- This upright plate holds a motor behind it and lets a turning head run in front. It also takes a removable guard.
- Datum: middle of the outer face's lower edge, which stands on the base; y across, z up.
- Motor: axis at z 74; spigot 60 × 2.5 mm, four M5 threads on a 75 mm circle, shaft 23 mm long from its face. The head's 26 mm hub reaches 6 mm behind the outer face.
- Three M5 screws come up through the base at y −40, 0 and 40, 5 mm behind the outer face.
- Cover: sides 118 mm apart, roof inside at z 133, upper corners bevelled by 20 mm; M4 screws at z 22 and 104, at the same depth.
- Guard: 10 mm magnets at (±31.5, 24), standing 2 mm proud; pegs 7 mm across and 12 mm long at (±44, 26), of which the one at y 44 reaches through the plate and presses the interlock switch behind it; a captive M4 screw at (47, 74) with a 6 mm shoulder and a 9 mm clip, which must sink 2.5 mm.
- Loads: motor 2.3 kg, 40 N pull along the shaft, 0.45 N m.
- Earth: the machine runs on 220 V. The plate is earthed from the base through its lower edge, and earths the cover through its side edges, bare metal on bare metal.
- 1,000 yearly.

Everything here refers to one axis, so the recess for the motor's spigot and the edges are milled in one holding, from a laser blank. S235 steel lets the magnets hold directly and takes threads in its edges.

The plate is 118 × 132.4 × 10 mm. Ten millimetres leaves 2.5 mm beside the M5 threads in the lower edge, and still lets 13 mm of the shaft stand out in front. The motor sits in a 60 mm recess, 3 mm deep. Its screws are sunk 5.4 mm from the front, with 4.6 mm of steel under their heads. The hub turns in a 28 mm hole with 1 mm all round.

The magnets enter pockets 11 mm across and 2 mm deep. The peg holes are 7.4 mm with mouths of 9 mm, to catch a guard offered up off centre. The guard screw's clip disappears in a pocket 11 × 2.5 mm, whose floor also stops the shoulder; 7.5 mm of M4 thread lies behind it. The plate is powder coated, with the lower edge, the side edges, the motor's seat and recess and all threads masked. Coating on the edges would cut the plate and the cover off from earth, and in the recess it would keep the spigot out.

The part in build123d (millimetres):

```python
"""Front plate. Origin in the middle of the outer face's lower edge; y is up."""

import math
from build123d import *

AXIS_Z = 95
WIDTH = 120
HEIGHT = 155
EDGE = 0.5  # broken edges
LEAD_IN = 0.3  # at the mouth of the guard screw's hole
PITCH = {3: 0.5, 4: 0.7, 5: 0.8}
CLEAR = {3: 3.4, 4: 4.5, 5: 5.5}
COUNTERBORE = {3: (6, 3.3), 4: (8, 4.4), 5: (10, 5.4)}  # across, deep
FOOT_H = 12
BASE_T = 9
BASE_TOP = FOOT_H + BASE_T
COVER_T = 1
COVER_BEVEL = 20
COVER_H = HEIGHT - BASE_TOP
COVER_SCREW_H = (22, 104)  # above the base
SEAM = 0.6  # between the cover's roof and the end plates
PLATE_T = 10
PLATE_W = WIDTH - 2 * COVER_T
PLATE_H = COVER_H - COVER_T - SEAM
AXIS_H = AXIS_Z - BASE_TOP
PLATE_SCREW_Y = (-40, 0, 40)
PLATE_THREAD, COVER_THREAD = 10, 8.5  # depths
SHAFT_HOLE = 28  # the head's hub runs in it
MOTOR_CIRCLE, MOTOR_SINK_D = 75, 9
MOTOR_SPIGOT_D = 60
MOTOR_RECESS = 3
MOTOR_HOLES = [(a * MOTOR_CIRCLE / 8**0.5, b * MOTOR_CIRCLE / 8**0.5) for a in (-1, 1) for b in (-1, 1)]
MAGNET_Y, MAGNET_H = 31.5, -50
MAGNETS = [(s * MAGNET_Y, MAGNET_H) for s in (-1, 1)]
MAGNET_POCKET_D, MAGNET_POCKET = 11, 2
PEG_Y, PEG_H = 44, -48
PEGS = [(s * PEG_Y, PEG_H) for s in (1, -1)]  # both locate the guard, and the first presses the interlock
PEG_HOLE, PEG_MOUTH = 7.4, 0.8
EAR_Y = 47
LOCK_POCKET_D, LOCK_POCKET = 11, 2.5  # in the front plate: it takes the clip, and the shoulder seats on its floor


def facing(origin, z_dir, x_dir=None):
    """A place whose z points along z_dir."""
    return Plane(origin, x_dir=x_dir, z_dir=z_dir).location


def tapped(d, depth):
    """The room of a blind tapped hole under z = 0: thread, core drill and its point."""
    core, floor = (d - PITCH[d]) / 2, depth + 3 * PITCH[d]
    point = core / math.tan(math.radians(59))
    with BuildPart(mode=Mode.PRIVATE) as hole:
        with BuildSketch(Plane.XZ):
            Polygon((0, 0), (0, -floor - point), (core, -floor), (core, -depth), (d / 2, -depth), (d / 2, 0), align=None)
        revolve(axis=Axis.Z)
    return hole.part


def seat(d, depth, mouth=LEAD_IN):
    """The room of a reamed or bored seat under z = 0, with its lead-in."""
    with BuildPart(mode=Mode.PRIVATE) as hole:
        with BuildSketch(Plane.XZ):
            Polygon((0, 0), (0, -depth), (d / 2, -depth), (d / 2, -mouth), (d / 2 + mouth, 0), align=None)
        revolve(axis=Axis.Z)
    return hole.part


def gable(width, height, bevel, bottom=0):
    """Corners of the housing's section."""
    half = width / 2
    return [(-half, bottom), (half, bottom), (half, height - bevel), (half - bevel, height), (bevel - half, height), (-half, height - bevel)]


recess, pocket = seat(MOTOR_SPIGOT_D, MOTOR_RECESS, EDGE), seat(MAGNET_POCKET_D, MAGNET_POCKET, EDGE)
lock_pocket = seat(LOCK_POCKET_D, LOCK_POCKET, EDGE)
with BuildPart() as plate:
    with BuildSketch():
        Polygon(*gable(PLATE_W, PLATE_H, COVER_BEVEL), align=None)
    extrude(amount=-PLATE_T)
    with Locations((0, AXIS_H)):
        Hole(SHAFT_HOLE / 2)
        with Locations(*MOTOR_HOLES):
            CounterBoreHole(CLEAR[5] / 2, MOTOR_SINK_D / 2, COUNTERBORE[5][1])
        with Locations(*MAGNETS):
            add(pocket, mode=Mode.SUBTRACT)
        with Locations(*PEGS):
            CounterSinkHole(PEG_HOLE / 2, PEG_HOLE / 2 + PEG_MOUTH, counter_sink_angle=90)
        with Locations((EAR_Y, 0)):
            add(lock_pocket, mode=Mode.SUBTRACT)
        with Locations((EAR_Y, 0, -LOCK_POCKET)):  # the mouth leads the captive screw in
            CounterSinkHole(4 / 2, 4 / 2 + LEAD_IN, PLATE_T - LOCK_POCKET, counter_sink_angle=90)
    with Locations(facing((0, AXIS_H, -PLATE_T), (0, 0, -1))):  # H7 for the motor's spigot
        add(recess, mode=Mode.SUBTRACT)
    foot_thread, side_thread = tapped(5, PLATE_THREAD), tapped(4, COVER_THREAD)
    with Locations(*[facing((y, 0, -PLATE_T / 2), (0, -1, 0)) for y in PLATE_SCREW_Y]):
        add(foot_thread, mode=Mode.SUBTRACT)
    with Locations(*[facing((s * PLATE_W / 2, h, -PLATE_T / 2), (s, 0, 0)) for s in (-1, 1) for h in COVER_SCREW_H]):
        add(side_thread, mode=Mode.SUBTRACT)

result = plate.part
```
